Fourteen 18650 cells, 18.4 mm in diameter and 65 mm long, stand in two rows of seven at 20 mm pitch and form the battery of an underwater machine. The cells must be held at both ends so that their cans never touch, at 40,000 pieces a year. From the pack's middle, ribs of the battery box stand 20.8 mm away on one long side and 70.8 mm away at each end. Welded metal links, up to 30 mm square, lie flat across the cells' ends and need them bare. The cells weigh 0.63 kg; the pack gets shaken and dropped with the machine, and can grow hot if a cell fails.

The same plate fits both ends of the pack, so one tool is enough. It is moulded in flame-retardant PC-ABS because a failing cell must not set it alight.

The plate is 41.2 x 141.2 mm, 0.2 mm clear of the box's ribs, and 8 mm thick, enough to keep each cell upright. Its fourteen holes go right through and leave the ends bare for the welds. They taper from 18.47 to about 18.3 mm, so a cell enters freely and is gripped in the last few millimetres. At 20 mm pitch this leaves 1.5 mm of plastic between neighbours.

Where four cells meet, the plastic would be nearly 10 mm across and would sink and cool slowly. Six 6.5 mm holes there, and fourteen of 3 mm along the edges, keep the walls even. The links, once welded, trap the plate, so it needs no screws.

CAD program (build123d, mm):

```python
"""Cell holder."""

import math
from build123d import *

SIDES = (-1, 1)  # left, right
UP, DOWN = (0, 0, 1), (0, 0, -1)
DRAFT = 0.7
CELL_PITCH = 20
SERIES = 7
PACK_END = SERIES * CELL_PITCH / 2 + 0.6


def post(at, d, height, way=UP, draft=DRAFT):
    """A round boss, peg or hole that narrows from d; a negative draft widens it."""
    plane, end = Plane(at, z_dir=way), d / 2 - height * math.tan(math.radians(draft))
    return Solid.make_cone(d / 2, end, height, plane) if draft else Solid.make_cylinder(d / 2, height, plane)


def block(x, y, z, r=0, draft=DRAFT):
    """A rib, pad or pocket with corner radius r, which narrows from z[0] to z[1]."""
    with BuildPart() as piece:
        with BuildSketch(Plane.XY.offset(z[0])):
            with Locations((sum(x) / 2, sum(y) / 2)):
                size = abs(x[1] - x[0]), abs(y[1] - y[0])
                RectangleRounded(*size, r) if r else Rectangle(*size)
        extrude(amount=abs(z[1] - z[0]), dir=(0, 0, math.copysign(1, z[1] - z[0])), taper=draft)
    return piece.part


def about(middle, size):
    return middle - size / 2, middle + size / 2


def cell_places():
    return [(dx, (k - SERIES // 2) * CELL_PITCH) for k in range(SERIES) for dx in about(0, CELL_PITCH)]


with BuildPart() as holder:
    add(block(about(0, 2 * CELL_PITCH + 1.2), about(0, SERIES * CELL_PITCH + 1.2), (0, 8), 10.5))
    add([post((x, y, 8), 18.47, 8, DOWN, 0.55) for x, y in cell_places()], mode=Mode.SUBTRACT)
    add([post((x, (k - (SERIES - 2) / 2) * CELL_PITCH, 8), 6.5 - 3.5 * bool(x), 8, DOWN) for k in range(SERIES - 1) for x in (-17.3, 0, 17.3)] + [post((0, s * (PACK_END - 3.3), 8), 3, 8, DOWN) for s in SIDES], mode=Mode.SUBTRACT)

result = holder.part
```
